Battery modules plug onto upright live bars behind their rack, two bars to a rack and 1,200 a year, and this is the bar for either pole. Heights are from the pad and depths from the modules' rear wall. Sprung jaws, 30 high and made for a thickness of 5 mm, grip between depths 31 and 42 at heights 232, 387.6, 543.2 and 698.7. Insulators with M8 threads hold the bar at depth 43, heights 300 and 640, and up to three 70 mm² cable lugs on M8 studs leave it below the lowest jaw. The whole bank's 105 A may pass through one bar, and pushing a module home takes an estimated 150 N, still to be tested. The earthed steel floor lies at height 87, and bare live metal must keep 8 mm from it.

The jaws fix the thickness at 5 mm, and their grip, which starts 12 mm in front of the insulators' holes, decides the width. Flat copper of 30 x 5 mm keeps 21 x 5 = 105 mm² beside a 9 mm hole, so 105 A gives 1.0 A/mm². Stock bar needs only sawing, drilling and reaming to shape, which suits 1,200 a year. The silver coat, 8 µm, keeps the resistance of the sliding contacts low, and the 1 mm rounded edges lead the jaws on.

The bar runs from height 100 to 730. Its lower end stays 13 mm above the floor, and its upper end passes the top jaw by 16 mm.

The 9 mm holes for the insulators lie between the jaws' places. If one bar took all of the 150 N at the lowest jaw, 68 mm below its insulator, the section at that hole would see 150 x 68 / 730 mm³ = 14 MPa. Three reamed 8 mm holes at heights 115, 148 and 181 take pressed-in studs, so each lug is tightened from one side. Every bar has all three, and so fits either pole.

CAD program (FreeCAD, mm):

```python
"""Rack bar. z is the height above the pad; y = 0 is the bar's middle, 43 behind the modules' rear wall."""

import FreeCAD as App
import Part
from FreeCAD import Vector

BAR_W = 30
BAR_T = 5
BAR_EDGE = 1
BAR_Z0 = 100
BAR_Z1 = 730
BAR_POST_Z = (300, 640)
BAR_LUG_Z = (115, 148, 181)
X = Vector(1, 0, 0)


def holes(zs, d):
    return [Part.makeCylinder(d / 2, 2 * BAR_T, Vector(-BAR_T, 0, z), X) for z in zs]


bar = Part.makeBox(BAR_T, BAR_W, BAR_Z1 - BAR_Z0, Vector(-BAR_T / 2, -BAR_W / 2, BAR_Z0))
upright = [e for e in bar.Edges if e.BoundBox.ZLength > BAR_W]
bar = bar.makeFillet(BAR_EDGE, upright)
bar = bar.cut(holes(BAR_POST_Z, 9))
bar = bar.cut(holes(BAR_LUG_Z, 8))  # for self-clinching studs M8

result = bar
Part.show(result)
```
